Connects a pump syringe to either of two tubes. Datum: plug axis, rear face; x across, y up, z forward.

- Soft conical plug: 15 degrees a side, 9 mm diameter at z 8, from z 5.4 to 11.4, wider forward. Its groove joins 270 degrees (syringe) to 30 or 150. A 7.55 mm stem leaves rearward.
- In front come a 9.5 mm spring and an M12 × 0.75 gland, 3.5 long, adjustable inward by 0.8.
- Tubes: 1/4-28 flat-bottom, from above, nuts 9.5 wide.
- Syringe: 1/4-28, from below at z 8; shoulder at y −13.85, nose 5.7 long, on a 1.5 mm seal squeezed by 0.15.
- Two 3 mm pins, (±7, −9), enter by 5.5. M3 screws pass at x ±12.57, y 0.
- Next valve: 25.13 away. Top: y 13. Clamp plate: z 17.
- 5.5 bar; relief below 10, always. Thrust 150 N up.
- Acid, bleach; leaks drain away from the rear.
- 1,200 yearly.

The soft plug needs a hard, smooth seat that bears acid and bleach. I mill the body from PPSU, 24 × 25.5 × 17 mm, and bore the seat last so that the passages leave no burrs in it.

The upper ports stand 12 mm apart, which leaves 2.5 mm between nuts. Their 1.5 mm passages slant by 20 degrees to meet the seat. Side notches pass the clamp screws.

Only 1.5 mm, at the thinnest, separates the syringe port from the plug, and the relief's 0.8 mm feed, drilled through that floor, leaves just 0.75 mm of wall to the plug's seat and as much to the port. A 10 mm boss therefore stops the syringe's shoulder once the seal is squeezed, so further torque spares that floor.

Relief branches off the syringe passage, open at every plug angle. A drill point of 118 degrees seats a 3 mm ball on 1.9 mm²; a spring of 1.5 N behind an M4 screw lifts at 8 bar.

Drains from the relief and the plug's wide end leave underneath. A groove in the back drains its narrow end sideways.

The part in FreeCAD (millimetres):

```python
"""Valve body. Input and output ports on top, the syringe port in a boss below, the relief in one side; the three passages meet the seat 120 degrees apart."""

import math
import FreeCAD as App
import Part
from FreeCAD import Vector

TAP_DRILL = {3: 2.5, 4: 3.3, 5: 4.2, 6.35: 5.5, 12: 11.2}
LEAD_IN = 0.4
CASE_H = 292
FOOT_H = 10
TOP_Z = FOOT_H + CASE_H
MODULE = 0.8
TOOTH_PITCH = math.pi * MODULE
VALVE_TURN = 120
CHANNEL_PITCH = 10 * TOOTH_PITCH  # from valve to valve: ten teeth of the rack that turns all the plugs, so that they stand at one angle
VALVE_Z = 289
VALVE_TOP, VALVE_BOTTOM = TOP_Z - VALVE_Z, -12.5
VALVE_W, VALVE_T, PORT_AT = 24, 17, 8  # PORT_AT: from the valve's back to its three ports
PLUG_D = 9
PLUG_TAPER = 15
PLUG_AT = 5.4
PLUG_L = 6
PASSAGE_D = 1.5
PASSAGE_SLANT = 20
STEM_BORE = 7.6
GLAND_D = 12
GLAND_THREAD = 4.4
CHAMBER_DEPTH = VALVE_T - PLUG_AT - PLUG_L
WEEP_W, WEEP_DEPTH, WEEP_ANGLE = 2.5, 1, 210  # the plug's small end drains down to the valve's side
DRAIN_AT, DRAIN_DEPTH = (4, 12.8), 10  # its large end drains through the underside
PORT_D, PORT_DEPTH, PORT_RUN_OUT = 6.35, 6.35, 1.4  # 1/4-28 UNF flat-bottom ports of the standard depth
PORT_Y = 6  # leaves room between two tube nuts of 9.5
PORT_FLOOR, PORT_BOSS_D, SEAL_SQUEEZE = -6.8, 10, 0.15  # the syringe's cap lands on the boss once it has squeezed its seal so far
RELIEF_UP = (PORT_FLOOR - PLUG_D / 2) / 2
RELIEF_FEED_D = 0.8
RELIEF_APEX = 3.2
RELIEF_CONE = 118
RELIEF_DRAIN_AT = (6.9, 8.5)
RELIEF_SCREW_D = 4
RELIEF_THREAD = 4.3
RELIEF_BORE = TAP_DRILL[RELIEF_SCREW_D]
RELIEF_SEAT_AT = RELIEF_APEX + RELIEF_BORE / 2 / math.tan(math.radians(RELIEF_CONE / 2))
VALVE_PIN_SPOTS = [(-7, -9), (7, -9)]
VALVE_PIN_HOLE = 3.1
VALVE_PIN_DEPTH = 6
SCREW_NOTCH_D = 4
CAP_Z = 264.5
CAP_H = 10.5
PORT_MOUTH = CAP_Z + CAP_H + SEAL_SQUEEZE - VALVE_Z  # the boss's face, from the valve axis
UP, DOWN = Vector(0, 0, 1), Vector(0, 0, -1)
FRONT = Vector(1, 0, 0)
NEAR, FAR = Vector(0, -1, 0), Vector(0, 1, 0)


def drilled(mouth, facing, d, depth):
    """A drill's cut, from its mouth in a face that looks the way of facing."""
    return Part.makeCylinder(d / 2, depth, mouth, -facing)


def sunk(mouth, facing, mouth_d, d):
    return Part.makeCone(mouth_d / 2, d / 2, (mouth_d - d) / 2, mouth, -facing)


def bored(mouth, facing, d, depth):
    return [drilled(mouth, facing, d, depth), sunk(mouth, facing, d + 2 * LEAD_IN, d)]


def seat_r(z):
    """Radius of the plug's seat, z from the valve's back."""
    return PLUG_D / 2 + (z - PORT_AT) * math.tan(math.radians(PLUG_TAPER))


def passage_y(up):
    """How far from the middle an upper passage lies at that height; it meets the seat VALVE_TURN from the syringe's."""
    way = math.radians(VALVE_TURN - 90)
    return PLUG_D / 2 * math.cos(way) + (up - PLUG_D / 2 * math.sin(way)) * math.tan(math.radians(PASSAGE_SLANT))


PASSAGE_TOP, PASSAGE_L = VALVE_TOP - PORT_DEPTH + 0.5, 6.5
SYRINGE_PORT_DEPTH = PORT_FLOOR - PORT_MOUTH

valve = Part.makeBox(VALVE_W, VALVE_TOP - VALVE_BOTTOM, VALVE_T, Vector(-VALVE_W / 2, VALVE_BOTTOM, 0))
boss = Part.makeCylinder(PORT_BOSS_D / 2, VALVE_BOTTOM - PORT_MOUTH, Vector(0, VALVE_BOTTOM, PORT_AT), NEAR)
valve = valve.fuse(boss).removeSplitter()

cuts = []
for s in (-1, 1):
    cuts.append(Part.makeCylinder(SCREW_NOTCH_D / 2, VALVE_T, Vector(s * CHANNEL_PITCH / 2, 0, 0)))

# stem bore, plug seat and gland
floor = VALVE_T - CHAMBER_DEPTH
start = PORT_AT - (PLUG_D - STEM_BORE) / 2 / math.tan(math.radians(PLUG_TAPER))
gland = Vector(0, 0, VALVE_T)
cuts += [
    Part.makeCylinder(STEM_BORE / 2, start),
    Part.makeCone(STEM_BORE / 2, seat_r(floor), floor - start, Vector(0, 0, start)),
    drilled(gland, UP, GLAND_D, GLAND_THREAD),
    drilled(gland, UP, TAP_DRILL[GLAND_D], CHAMBER_DEPTH),
]

for y, up in VALVE_PIN_SPOTS:
    cuts += bored(Vector(y, up, 0), DOWN, VALVE_PIN_HOLE, VALVE_PIN_DEPTH)

# input and output ports
slant = math.radians(PASSAGE_SLANT)
for s in (-1, 1):
    port = Vector(s * PORT_Y, VALVE_TOP, PORT_AT)
    passage = Vector(s * passage_y(PASSAGE_TOP), PASSAGE_TOP, PORT_AT)
    cuts += [
        drilled(port, FAR, PORT_D, PORT_DEPTH - PORT_RUN_OUT),
        drilled(port, FAR, TAP_DRILL[PORT_D], PORT_DEPTH),
        drilled(passage, Vector(s * math.sin(slant), math.cos(slant), 0), PASSAGE_D, PASSAGE_L),
    ]

# syringe port
port = Vector(0, PORT_MOUTH, PORT_AT)
cuts += [
    drilled(port, NEAR, PORT_D, SYRINGE_PORT_DEPTH - PORT_RUN_OUT),
    drilled(port, NEAR, TAP_DRILL[PORT_D], SYRINGE_PORT_DEPTH),
    drilled(port, NEAR, PASSAGE_D, -PORT_MOUTH),
]

# weep and drain
weep = Part.makeBox(VALVE_W, WEEP_W, WEEP_DEPTH, Vector(0, -WEEP_W / 2, 0))
cuts.append(weep.rotated(Vector(0, 0, 0), Vector(0, 0, 1), WEEP_ANGLE))
cuts.append(drilled(Vector(DRAIN_AT[0], VALVE_BOTTOM, DRAIN_AT[1]), NEAR, PASSAGE_D, DRAIN_DEPTH))

# relief
relief = Vector(VALVE_W / 2, RELIEF_UP, PORT_AT)
relief_seat = Vector(RELIEF_SEAT_AT, RELIEF_UP, PORT_AT)
cuts += [
    drilled(relief, FRONT, RELIEF_SCREW_D, RELIEF_THREAD),
    drilled(relief, FRONT, RELIEF_BORE, VALVE_W / 2 - RELIEF_SEAT_AT),
    drilled(relief, FRONT, RELIEF_FEED_D, VALVE_W / 2),
    Part.makeCone(RELIEF_BORE / 2, 0, RELIEF_SEAT_AT - RELIEF_APEX, relief_seat, -FRONT),
    drilled(Vector(RELIEF_DRAIN_AT[0], VALVE_BOTTOM, RELIEF_DRAIN_AT[1]), NEAR, PASSAGE_D, RELIEF_UP - VALVE_BOTTOM),
]

for tool in cuts:
    valve = valve.cut(tool)

result = valve.removeSplitter()
Part.show(result)
```
